Needed: the rear lid of a robot's knee drive, 200 a year. It protects a circuit board and holds it down. Distances run rearward from the end shield behind the motor.

- End shield, at 0: M3 threads at radius 47.5 mm, at 60°, 180° and 300° from the socket.
- Board: on a soft heat-conducting pad, its rear side at 2.4 mm when the pad is squeezed right. It has 6.3 mm holes over those threads and must not be clamped hard.
- Socket on the board at 0°: 15 mm wide, up to 7.6 mm, from radius 42 to 53. Its plug of the same width goes in from outside.
- Housing: ends at 7.8 mm, bore 106 mm, outside 110 mm.
- The lid stands out at the side of the leg and takes knocks. It should be removable with three screws.

The lid must press the board onto its pad by a set amount, so it stands on the end shield and not on the housing. Three posts do that. Each has a 6 mm foot that passes through the board and rests on the shield, and an 8 mm shoulder that stops at 2.4 mm and holds the board lightly. The lid's flange then lies 0.2 mm off the housing's end, so that the housing doesn't take the seat away from the posts. General tolerances would not ensure that: ISO 2768-m allows ±0.2 mm on the feet's height of 8 mm over the flange alone. The drawings must hold that height to ±0.05 mm, and the housing's end to ±0.1 mm from the end shield's rear, which leaves a gap of at least 0.05 mm.

It is milled from 6061-T6 plate, posts included, which keeps the heights of feet and shoulders in one set-up. The floor is 2 mm thick, enough for knocks. A low rim, 0.2 mm smaller than the bore, guides it into the housing. Inside, the floor is cleared out to the rim except round the posts, and a notch through the rim leaves room for socket and plug. Three M3 screws are countersunk flush from outside.

The model, in CadQuery:

```python
"""Drive cap A."""

import math
import cadquery as cq

CLEARANCE = {2: 2.4, 2.5: 2.9, 3: 3.4, 4: 4.5, 5: 5.5, 6: 6.6}
SUNK_HEAD = 2.24  # ISO 10642, in diameters
LOOSE = 0.2  # off a large spigot that only guides

# One size of joint drive. Its axis is z, its mounting face z = 0, and its output looks up.
d = 110
bore = 105  # for the reducer and the stator
gear = 25  # length of the reducer's output stage
motor = 29  # length of the stator over its windings
wide = 8  # width of the crossed roller bearing

ROLLER_Z = -1
SHIELD, BOARD, BOARD_ROOM, CAP = 5, 1.6, 8, 2
PAD_GAP = 0.8
POST = (6, 8)
CAP_SPIGOT = 2.5
SOCKET_WIDE = 15
SOCKET_LONG = 11

rim = bore / 2 + 0.5  # the radius of the end shield, and of the socket's mouth
gear_z = ROLLER_Z - wide
stator_z = gear_z - gear - 1
shield_z = stator_z - motor - 1
board_z = shield_z - SHIELD - PAD_GAP
length = SHIELD + BOARD_ROOM + CAP - shield_z


def polar(r, degrees):
    return r * math.cos(math.radians(degrees)), r * math.sin(math.radians(degrees))


def circle(d, count=6, first=30):
    """The places on a bolt circle."""
    return [polar(d / 2, first + 360 * k / count) for k in range(count)]


def make_drive_cap():
    """Its three posts pass through the board and are screwed down on the end shield; their shoulders only keep the board on its soft pad.
    Drawn in the drive's frame: rearward is -z, and the end shield's rear, which the brief measures from, lies at z = -70 in size A."""
    r, z, (foot, shoulder) = d / 2, -length, POST
    spigot = rim - LOOSE / 2
    floor = z + CAP
    posts = circle(bore - 10, 3, 60)

    part = (
        cq.Workplane("XY", origin=(0, 0, z))
        .circle(r)
        .extrude(CAP)
        .faces("<Z")
        .edges()
        .chamfer(1)
    )
    part = part.union(cq.Workplane("XY", origin=(0, 0, z)).circle(spigot).extrude(CAP + CAP_SPIGOT)
                      .intersect(cq.Workplane("XY", origin=(0, 0, z + CAP / 2)).circle(r).extrude(CAP + CAP_SPIGOT)))

    corners = [polar(r - 4 if k % 4 else r - 15, 60 + 30 * k) for k in range(12)]
    room = cq.Sketch().polygon(corners + corners[:1]).vertices().fillet(5)
    part = part.cut(cq.Workplane("XY", origin=(0, 0, floor)).placeSketch(room).extrude(3))

    start, end = rim - SOCKET_LONG - 4, r + 9
    socket = (
        cq.Workplane("XY", origin=((start + end) / 2, 0, floor))
        .rect(end - start, SOCKET_WIDE + 2)
        .extrude(5)
        .edges("|Z")
        .fillet(4.5)
    )
    part = part.cut(socket)

    for diameter, top in ((shoulder, board_z - BOARD), (foot, shield_z - SHIELD)):
        part = part.union(
            cq.Workplane("XY", origin=(0, 0, floor)).pushPoints(posts).circle(diameter / 2).extrude(top - floor)
        )

    rear = cq.Plane(origin=(0, 0, z), xDir=(1, 0, 0), normal=(0, 0, -1))
    return (
        cq.Workplane(rear)
        .add(part.val())
        .pushPoints([(x, -y) for x, y in posts])
        .cskHole(CLEARANCE[3], SUNK_HEAD * 3, 90)
    )


result = make_drive_cap()
```
